A coloured label identifies the servo from above, on the flat part of its plastic top beside the output. A recess of 5.7 x 9.2 mm with 1.2 mm corner radii, 0.1 mm deep, is moulded there for it. Workers place it by hand as the last step of assembly. In use it meets fingers, traces of grease and air up to 45 °C, and its edges should not catch or lift. The brand sells 300,000 servos a year, each with one.

Placing by hand needs some room, so the label is 5.1 x 8.6 mm, which leaves 0.3 mm to the recess all round. Its 0.9 mm corners keep that gap even and give no sharp point from which to peel.

I choose self-adhesive PET film. Paper would soak up grease, while PET wipes clean and is stable at 45 °C. At 0.05 mm thick it lies half the recess's depth below the surface, so a finger passes over the edge without catching it. A plain outline like this is die-cut from the roll.

The part in OpenSCAD (millimetres):

```openscad
// Top label.

$fn = 96;

FILM = 0.05;
TOP_LABEL_L = 5.1;
TOP_LABEL_W = 8.6;
TOP_LABEL_R = 0.9;

module rounded_rectangle(l, w, r) {
    offset(r = r)
        square([l - 2 * r, w - 2 * r], center = true);
}

linear_extrude(height = FILM)
    rounded_rectangle(TOP_LABEL_L, TOP_LABEL_W, TOP_LABEL_R);
```
